One part closes both the front and the rear of a freezer drawer. Heights count from the top of the drawer's floor, which is flat over 128.8 mm and has two pegs, 3 mm wide and 0.35 mm high, 60 mm apart and 8 mm inside the wall's outer face. Side rails, 14 mm high with their lower edges at 32.9 mm, have inner faces 132 mm apart; they start 3 mm behind the front face and end 12.8 mm short of the rear one. A 127.76 mm wide plate stands 1.9 mm from the wall's inner face, its far side 0.8 mm above the floor, and lifts straight out. The sheet above is at 49.3 mm. In front, a 70 x 36 mm label plate sits from 6.4 mm up, and two handle clips, 10 x 28 mm, are centred at 24.4 mm, 43 mm either side of the middle. They pull with 50 N each; a hanging drawer loads the rear wall's top edge with 128 N. We make 14,000 a year, for use at -80 °C.

At 14,000 a year a progressive die pays, provided all the folds go the same way. I use 0.8 mm 304 stainless, with a foot and two ears folded inward.

The wall is 128 mm wide, to stand within the floor's flat, and 46.9 mm high. That leaves 2.4 mm to the sheet above, and a hanging drawer tips only until the rear wall takes up that gap. Its top corners have a 1 mm radius.

The foot is 14 mm deep over the full width. Its own 0.8 mm thickness brings the plate level with its far side, and two 3.2 mm holes drop over the pegs.

The ears are 12 mm high and 36 mm long. At the rear, where the rail ends early, they still overlap it by 23 mm, enough for two spot welds. Their inner faces are 130.4 mm apart, so the plate clears them. I estimate 110 MPa in the front from the handle's pull, against a yield of 230 MPa; that is to be tested.

The model, in CadQuery:

```python
"""End wall."""

import cadquery as cq

THIN, THICK = 0.6, 0.8  # gauges
ROUND = 2  # radius of free corners
EDGE_R = 1
BAY_W = 130
DRAWER_H = 48
RUNNER_H = 0.5
FLOOR_Z = RUNNER_H + THIN
PEG_D = 3
PEG_PLAY = 0.2
PEG_PITCH = 60
PEG_Y = 8
WALL_W, FOOT = 128, 14
RAIL_H = 14
EAR_PLAY = 0.2  # nothing above a plate's seat is narrower than the seat
EAR_X = BAY_W / 2 + EAR_PLAY + THICK  # outer face of the ears, inner face of the rails
EAR_Z = DRAWER_H - RAIL_H - FLOOR_Z
EAR_H = 12
END_EAR = 36
END_H = DRAWER_H - FLOOR_Z

# The wall and its foot, the outer face on y = 0
wall = (
    cq.Workplane("YZ")
    .moveTo(0, END_H)
    .lineTo(0, 2 * THICK)
    .tangentArcPoint((-2 * THICK, 0), relative=False)
    .lineTo(-FOOT, 0)
    .lineTo(-FOOT, THICK)
    .lineTo(-2 * THICK, THICK)
    .tangentArcPoint((-THICK, 2 * THICK), relative=False)
    .lineTo(-THICK, END_H)
    .close()
    .extrude(WALL_W / 2, both=True)
    .edges("|Y and >Z")
    .fillet(EDGE_R)
)

pegs = (
    cq.Workplane("XY")
    .pushPoints([(-PEG_PITCH / 2, -PEG_Y), (PEG_PITCH / 2, -PEG_Y)])
    .circle((PEG_D + PEG_PLAY) / 2)
    .extrude(THICK)
)

# Half of the folded channel that forms an ear for each rail
ear = (
    cq.Workplane("XY", origin=(0, 0, EAR_Z))
    .moveTo(0, 0)
    .lineTo(EAR_X - 2 * THICK, 0)
    .tangentArcPoint((EAR_X, -2 * THICK), relative=False)
    .lineTo(EAR_X, -END_EAR)
    .lineTo(EAR_X - THICK, -END_EAR)
    .lineTo(EAR_X - THICK, -2 * THICK)
    .tangentArcPoint((EAR_X - 2 * THICK, -THICK), relative=False)
    .lineTo(0, -THICK)
    .close()
    .extrude(EAR_H)
    .edges("|X and <Y")
    .fillet(ROUND)
)

result = wall.cut(pegs).union(ear).union(ear.mirror("YZ"))
```
